This block sits on a crawler's lid and brings the cable into the sealed hull; 25 are needed a year. The datum is the lid's top, on its centre line under the swivel axis, with y forward.

The swivel barrel, 30 mm across and 43 long, turns 16 mm above the lid while its plug swings from 5° to 101° behind. Hollow trunnions carry it from both sides, stepped 12, 14 and 16 mm, with steps at x = 22, 32, 47.5 and 55. The lid is 110 wide, open from x = -44 to 18 and y = 25 to 60, and takes M4 screws from inside at (-28.5, -8), (34, -8), (34, 53) and (26, 29). The block also takes two M12 glands for leads going up, an M8 gas valve and an earth screw. An M4 set screw at x = -51 and 51 locks each trunnion, and three M4 screws sit on top, at (-30, -9), (30, -9) and (40, 37); the first two close threads for accessories. A cross rod passes at y = 76, 49 up, and a dome of the lid, 29 high, begins at y = 69. Outside is water at 1 bar, and the hull is filled with gas at 1 bar above the air's pressure, which lifts the block when the crawler is out of the water; a rope takes the cable's pull.

Milled brass suits 25 a year: it cuts clean deep threads and resists drain water. The rear is notched 44 mm wide between two cheeks, which leaves 4 mm in front of the barrel and lets the plug swing.

The trunnion bores grow outward, 12, 14 and 16 mm, so no O-ring is squeezed where it passes a cross hole. A 6.8 mm hole, drilled from the rear at x = -38, crosses the left trunnion bore and ends in a wire room 20 mm high. The gas valve's thread closes its mouth, so one drilling serves both leads and gas.

The glands sit on a shelf at 28 mm, which leaves 8 mm of roof for their threads. A groove 1.55 mm deep squeezes a 2 mm cord by 22% round the foot. All four lid screws enter inside that cord, from the dry side, and need no seals.

Out of the water the gas lifts the block with 660 N, from 1 bar on the 66 cm² inside the cord. The screws take at most 400 N each, and an M4 is tightened to over 2000 N. But none holds the left front corner, where the glands stand, and the lift's centre lies 8 mm beyond the line from the left rear screw to the right front one. The lid may bend there and ease the cord, so fill the hull in air and brush that corner with soapy water before the first dive.

The part in CadQuery (millimetres):

```python
"""Tail block. Z = 0 is the lid's top; y = 0 lies 119 mm ahead of the swivel axis, so add 119 to a y here to get the brief's."""

import math
import cadquery as cq

PITCH = {4: 0.7, 8: 1.25}
Y = (0, 1, 0)
Z = (0, 0, 1)
NZ = (0, 0, -1)
SIDES = (-1, 1)
RING_LEAD = 0.6  # of a bore that an O-ring enters
GROOVE_W = 2.6
GROOVE_DEPTH = 1.55
GROOVE_INSET = 3


def mirrored(half):
    """A closed outline from its right half."""
    return [*half, *((-x, y) for x, y in reversed(half))]


def core_of(d, depth):
    """Tap drill and drilled depth."""
    pitch = PITCH[d]
    return round((d - pitch) * 10 + 0.01) / 10, depth + 1.6 * pitch


def cut_holes(part, *patterns):
    """Cuts hole patterns, each (kind, d, depth, into, points), into a part."""
    for kind, d, depth, into, points in patterns:
        direction = cq.Vector(*into)
        for point in points:
            start = cq.Vector(*point)
            part = part.cut(cq.Solid.makeCylinder(d / 2, depth, start, direction))
            if kind == "tap":
                core, core_depth = core_of(d, depth)
                part = part.cut(cq.Solid.makeCylinder(core / 2, core_depth, start, direction))
            if kind == "ring seat":
                lead = (RING_LEAD + 1) / math.tan(math.radians(30))
                part = part.cut(cq.Solid.makeCone(d / 2 + RING_LEAD, d / 2 - 1, lead, start, direction))
    return part


def outline_of(points, radius, z=0):
    """A polygon with all its corners rounded."""
    wire = cq.Workplane("XY", origin=(0, 0, z)).polyline(points).close().val()
    return cq.Workplane(obj=wire.fillet2D(radius, wire.Vertices())).toPending()


def box_points(x0, x1, y0, y1):
    return [(x0, y0), (x1, y0), (x1, y1), (x0, y1)]


HULL_HALF = 55
DOME_CORNER = 7
BLOCK_REAR, BLOCK_STEP, BLOCK_FRONT, CHEEK_X = -137, -100, -52, 22
WIRE_ROOM = box_points(-46.5, 18, -94, -59)
BLOCK_SCREWS = [*((x, BLOCK_REAR + 10) for x in (-45.5 + 17, 34)), (34, -66), (26, -90)]
SWIVEL_Y = -119
SWIVEL_Z = 16
CHEEK_TOP, BLOCK_TOP, BLOCK_RIDGE, BLOCK_EAVE, BLOCK_CORNER = 28, 40, 21, 13, 5


def block_plan(inset=0):
    """The block's plan, drawn in on all sides."""
    return mirrored([
        (HULL_HALF - inset, BLOCK_FRONT - inset),
        (HULL_HALF - inset, BLOCK_REAR + inset),
        (CHEEK_X + inset, BLOCK_REAR + inset),
        (CHEEK_X + inset, BLOCK_STEP + inset),
    ])[::-1]


BLOCK_SECTION = [(-HULL_HALF, 0), (HULL_HALF, 0), (HULL_HALF, BLOCK_EAVE), (BLOCK_RIDGE, BLOCK_TOP), (-BLOCK_RIDGE, BLOCK_TOP), (CHEEK_TOP - BLOCK_TOP - BLOCK_RIDGE, CHEEK_TOP), (-HULL_HALF, CHEEK_TOP)]
BLOCK_SEAL = (block_plan(GROOVE_INSET - 0.6), 3)  # corners and radius of the groove's middle line
BLOCK_ROOM, VALVE_X, TRUNNION_D, TRUNNION_SCREW_X = 20, -38, 12, 51
TRUNNION_STEPS = [(TRUNNION_D, CHEEK_X, 32), (14, 32, 47.5), (16, 47.5, HULL_HALF)]  # bore, from x, to x: no ring is squeezed as it passes a cross hole
GLANDS, GLAND_SEAT = [(-40, -65.5), (-40, -87.5)], 24
ROOF_RECESS, ROOF_RECESS_DEPTH, ROOF_SCREW = (box_points(-15, 15, -93, -66), 3.5), 1, (40, -82, 21)
ROOF_BEVEL, CHEEK_SCREWS, CHEEK_SEAT = 2, [(s * 30, -128) for s in SIDES], 2.5
EARTH_SCREW = (10, -86, BLOCK_ROOM)
BLOCK_HOLES = {
    "lid": ("tap", 4, 8, Z, [(*p, 0) for p in BLOCK_SCREWS]),
    "earth": ("tap", 4, 7, Z, [EARTH_SCREW]),
    "gland seats": ("flat", GLAND_SEAT, BLOCK_TOP - CHEEK_TOP, NZ, [(*p, BLOCK_TOP) for p in GLANDS]),
    "glands": ("tap through", 12, CHEEK_TOP - BLOCK_ROOM, NZ, [(*p, CHEEK_TOP) for p in GLANDS]),
    "roof seat": ("flat", 9, BLOCK_TOP - ROOF_SCREW[2], NZ, [(*ROOF_SCREW[:2], BLOCK_TOP)]),
    "roof screw": ("tap", 4, 7, NZ, [ROOF_SCREW]),
    "cheek seats": ("flat", 9, CHEEK_SEAT, NZ, [(*p, CHEEK_TOP) for p in CHEEK_SCREWS]),
    "cheek screws": ("tap", 4, 7.2, NZ, [(*p, CHEEK_TOP - CHEEK_SEAT) for p in CHEEK_SCREWS]),
    "wire way": ("drill", 6.8, WIRE_ROOM[0][1] + DOME_CORNER - BLOCK_REAR, Y, [(VALVE_X, BLOCK_REAR, SWIVEL_Z)]),
    "valve": ("tap", 8, 8, Y, [(VALVE_X, BLOCK_REAR, SWIVEL_Z)]),
    "set screws": ("tap through", 4, CHEEK_TOP - SWIVEL_Z - 7, NZ, [(s * TRUNNION_SCREW_X, SWIVEL_Y, CHEEK_TOP) for s in SIDES]),
}


def trunnion_bores(s):
    return [("ring seat", d, outer - inner, (-s, 0, 0), [(s * outer, SWIVEL_Y, SWIVEL_Z)]) for d, inner, outer in reversed(TRUNNION_STEPS)]


def along_block(points):
    """A section in x and z, drawn out from the step to the front."""
    return cq.Workplane("XZ", origin=(0, BLOCK_STEP, 0)).polyline(points).close().extrude(BLOCK_STEP - BLOCK_FRONT)


cheeks = (
    cq.Workplane("XY")
    .polyline(block_plan())
    .close()
    .extrude(CHEEK_TOP)
    .edges("|Z")
    .edges(cq.selectors.BoxSelector((-CHEEK_X - 1, BLOCK_STEP - 1, 0), (CHEEK_X + 1, BLOCK_STEP + 1, CHEEK_TOP)))
    .fillet(BLOCK_CORNER)
)
roof = (
    along_block(BLOCK_SECTION)
    .edges("|Y")
    .edges(cq.selectors.NearestToPointSelector((BLOCK_SECTION[-2][0], (BLOCK_STEP + BLOCK_FRONT) / 2, CHEEK_TOP)))
    .fillet(DOME_CORNER)
)
groove = (
    outline_of(*BLOCK_SEAL)
    .offset2D(GROOVE_W / 2)
    .extrude(GROOVE_DEPTH)
    .cut(outline_of(*BLOCK_SEAL).offset2D(-GROOVE_W / 2).extrude(GROOVE_DEPTH))
)

block = (
    cheeks.union(roof)
    .cut(along_block([*BLOCK_SECTION[2:4], (HULL_HALF, BLOCK_TOP)]))
    .faces(">Z")
    .edges("|X")
    .chamfer(ROOF_BEVEL)
    .cut(outline_of(WIRE_ROOM, DOME_CORNER).extrude(BLOCK_ROOM))
    .cut(outline_of(*ROOF_RECESS, BLOCK_TOP).extrude(-ROOF_RECESS_DEPTH))
    .cut(groove)
)

result = cut_holes(block, *BLOCK_HOLES.values(), *(holes for s in SIDES for holes in trunnion_bores(s)))
```
